The head of a drilling and milling machine hangs on a lift screw, whose upper bearing sits on top of the column. This part covers that bearing. Distances are from the screw's axis, heights from the column's top.
- Under it: a bearing plate 82 mm across and 16 mm high, and the screw's turning end, 30 mm high.
- The column's top is flat from 75 mm in front of the axis to 131 mm behind it, and at least 79 mm to each side.
- It has four M6 threads, 18 mm deep: 26 mm in front and 86 mm behind, 52 mm to each side.
- When the head is wound up, its gear housing passes 86 mm in front of the axis.
- It comes off when the bearing's nuts are set.
- It carries no load.
- Chips, dust and oil mist settle on it.
- 300 a year.

What is needed is a hood that keeps chips off a bearing. Grey iron is sand-cast, because one pattern then gives walls, screw bosses and wells in a single piece, and 300 a year pay for a pattern but not for a metal mould.

The hood is 206 x 162 mm and 56 mm high, with walls and roof of 6 mm. Inside, the roof stands 20 mm above the screw's end. The front lies 77 mm from the axis, which leaves 9 mm to the passing gear housing.

Four bosses run from the roof down to the column, so the M6 screws clamp solid iron and can't bend the roof. The screws' heads stand in wells 8 mm deep and end 2 mm below the top. The bosses thicken from 14 mm at the open end to 16 mm further up, so that the sand core keeps its draft.

Only the underside is milled, from 3 mm of stock, and the four holes are drilled.

The part in CadQuery (millimetres):

```python
"""Column cap.

+x points to the rear. The lift screw's axis stands at x = -140, y = 0; z = 0 is the column's top.
"""

import cadquery as cq

CLEAR = {4: 4.5, 5: 5.5, 6: 6.6, 8: 9, 10: 11, 12: 13.5, 16: 17.5}  # clearance holes
DRAFT = 1
CAST_RADIUS = 5
STOCK = 5
SMALL_STOCK = 3
CAP_X, CAP_HALF, CAP_HEIGHT, CAP_WALL = (-217, -11), 81, 56, 6
CAP_SCREWS = [(x, y) for x in (-166, -54) for y in (-52, 52)]

CAP_LENGTH, CAP_MIDDLE = CAP_X[1] - CAP_X[0], sum(CAP_X) / 2


def drafted(length, width, end, radius, edge):
    """Extrudes a rounded rectangle that narrows by the draft; edge rounds the narrow end."""
    outline = cq.Sketch().rect(length, width).vertices().fillet(radius)
    return (
        cq.Workplane("XY", origin=(CAP_MIDDLE, 0, -SMALL_STOCK))
        .placeSketch(outline)
        .extrude(end + SMALL_STOCK, taper=DRAFT)
        .faces(">Z")
        .edges()
        .fillet(edge)
    )


def turned(profile):
    """Revolves (radius, z) corners about z at each screw; a third number rounds the corner."""
    corners = [p[:2] for p in profile]
    section = cq.Sketch().polygon(corners + corners[:1])
    for u, v, r in (p for p in profile if len(p) == 3):
        section = section.reset().vertices(cq.selectors.NearestToPointSelector((u, v, 0))).fillet(r)
    solid = cq.Workplane("XZ").placeSketch(section.reset()).revolve(360, (0, 0, 0), (0, 1, 0)).val()
    return cq.Workplane("XY").pushPoints(CAP_SCREWS).eachpoint(lambda place: solid.moved(place))


def cap_outside():
    body = drafted(CAP_LENGTH, 2 * CAP_HALF, CAP_HEIGHT, radius=4, edge=2)
    # wells for the screw heads
    wells = turned([(0, CAP_HEIGHT), (9, CAP_HEIGHT), (8, CAP_HEIGHT - 8, 2), (0, CAP_HEIGHT - 8)])
    return body.cut(wells)


def cap_core():
    core = drafted(
        CAP_LENGTH - 2 * CAP_WALL,
        2 * (CAP_HALF - CAP_WALL),
        CAP_HEIGHT - CAP_WALL,
        radius=CAST_RADIUS,
        edge=3,
    )
    posts = turned(
        [
            (0, -STOCK),
            (7, -STOCK),
            (8, CAP_HEIGHT - 18, 5),
            (15, CAP_HEIGHT - CAP_WALL, 3),
            (18, CAP_HEIGHT - CAP_WALL),
            (18, CAP_HEIGHT),
            (0, CAP_HEIGHT),
        ]
    )
    return core.cut(posts)


stock = cq.Workplane("XY", origin=(CAP_MIDDLE, 0, -STOCK)).box(
    CAP_LENGTH, 2 * CAP_HALF, STOCK, centered=(True, True, False)
)
bores = cq.Workplane("XY").pushPoints(CAP_SCREWS).circle(CLEAR[6] / 2).extrude(CAP_HEIGHT)

result = cap_outside().cut(cap_core()).cut(stock).cut(bores)
```
